This part carries a gearbox inside a welded mild-steel vehicle frame. We need 240 a year. Take the output shaft's axis as datum, x along the vehicle and z up.

- Bulkhead faces stand at x = ±192.
- The part stands on the edges of a channel beam's two flanges, whose outer faces are at z = +60.75 and −65.25. At x = 0 each 4 mm flange has a tab, 40 wide and 8 long, pointing towards the gearbox.
- The gearbox covers x = −182 to 60. It has a pilot 89.7 in diameter and 8 long on the datum, and four M8 bolts at x = −171 and 49, z = ±47, which come from its own side.
- An 84 mm sprocket on the shaft must pass through with the gearbox. Afterwards a fitter must reach it by hand from the gearbox side.

At peak the chain pulls 7.5 kN along x, in a plane up to 38 mm beyond the flanges' edges, and the gearbox reacts 287 N m about the shaft. It works in a closed, dry hull.

The frame is mild steel, so I weld in a plate of S235. Laser cutting gives its outline and openings, and only the four threads need a second step.

It is 383.9 × 126 mm, which leaves 0.1 mm between the bulkheads. Notches 40.3 mm wide and 4.15 mm deep in the long edges drop over the beam's tabs and place the plate for welding.

A 90 mm bore takes the gearbox's pilot and lets the 84 mm sprocket through. The pilot carries the chain's 7.5 kN, so the bolts hold the torque and the chain's tilt. For the torque about the pilot, 287 × 0.177 / (2 × (0.177² + 0.068²)) gives about 710 N on each of the two far bolts. The chain pulls up to 42 mm from the plate's middle and so tilts the gearbox with 7.5 × 42 = 315 N m. From one end of the gearbox to the bolts at the other is 231 mm, so this pulls 315 / (2 × 0.231), about 680 N, on each of those two. A tightened M8 clamps with 10 kN or more, which holds both. The plate is 8 mm thick, which gives the M8 threads one diameter of grip and matches the pilot's length.

Beyond the gearbox's end, a 110 × 88 mm window with 12 mm corners lets a hand reach the sprocket. About 19 mm of plate stays above and below it.

CAD program (build123d, mm):

```python
"""Drive plate. Stands on the edges of a beam's flanges, between their tabs, and carries the gearbox.

Origin: on the output shaft's axis, in the face towards the gearbox. Here y is up, and z points to the beam.
"""

import math
from build123d import *

def grid(xs, ys):
    return [(x, y) for x in xs for y in ys]


def both(*values):
    return [sign * v for v in values for sign in (-1, 1)]


TYRE_R = 203
BEAM_Z = 334
BEAM_HIGH = 126
BEAM_T = 4
BULKHEAD_Y = 192
LEG_LENGTH = 213.2
LEG_ANGLE = 23
PIVOT_Z = TYRE_R + LEG_LENGTH * math.cos(math.radians(LEG_ANGLE))
PLATE_T, PLATE_PILOT, PLATE_TAB = 8, 90, 40
PLATE_WINDOW = (110, 88, 12, (125, -2))
GEARBOX_BOLTS = grid((-171, 49), both(47))
CUT = Mode.SUBTRACT
PLANES = {"z": Plane.XY, "x": Plane.YZ, "y": Plane.XZ}  # points on them are (x, y), (y, z) and (x, z)
CENTRE = [(0, 0)]


def outline(points):
    """A face from its corners: (x, y), or (x, y, radius)."""
    spots, corners = [Vector(p[0], p[1]) for p in points], []
    for k, c in enumerate(spots):
        a, b = (spots[k - 1] - c).normalized(), (spots[(k + 1) % len(spots)] - c).normalized()
        r, half = points[k][2] if len(points[k]) > 2 else 0, math.radians(a.get_angle(b)) / 2
        corners.append([c + a * (r / math.tan(half)), c + (a + b).normalized() * (r / math.sin(half) - r), c + b * (r / math.tan(half))] if r else [c])
    with BuildSketch() as sketch:
        with BuildLine():
            for before, corner in zip([corners[-1], *corners], corners):
                Line(before[-1], corner[0])
                if len(corner) > 1:
                    ThreePointArc(*corner)
        make_face()
    return sketch.face()


def oblong(wide, high, radius=0, at=(0, 0)):
    return outline([(at[0] + i * wide / 2, at[1] + j * high / 2, radius) for i, j in ((-1, -1), (1, -1), (1, 1), (-1, 1))])


def prism(face, start, end, along="z", mode=Mode.ADD, taper=0):
    way = Vector(*(along == axis for axis in "xyz"))
    extrude(Pos(way * start) * (PLANES[along] * face), amount=abs(end - start), dir=way * math.copysign(1, end - start), taper=taper, mode=mode)


def rounds(points, diameter, start, end, along="z", mode=Mode.ADD):
    middle = Pos(Vector(*(along == axis for axis in "xyz")) * ((start + end) / 2))
    with Locations(*[middle * PLANES[along].location * Pos(*p) for p in points]):
        Cylinder(diameter / 2, abs(end - start), mode=mode)


def holes(points, diameter, start, end, along="z"):
    rounds(points, diameter, start, end, along, CUT)


middle = BEAM_Z + BEAM_HIGH / 2 - PIVOT_Z
with BuildPart() as p:
    prism(oblong(2 * BULKHEAD_Y - 0.1, BEAM_HIGH, at=(0, middle)), 0, PLATE_T)
    for edge in both(BEAM_HIGH / 2):
        prism(oblong(PLATE_TAB + 0.3, 2 * BEAM_T + 0.3, at=(0, middle + edge)), 0, PLATE_T, mode=CUT)
    holes(CENTRE, PLATE_PILOT, 0, PLATE_T)
    prism(oblong(*PLATE_WINDOW), 0, PLATE_T, mode=CUT)
    holes(GEARBOX_BOLTS, 8, 0, PLATE_T)

result = p.part
```
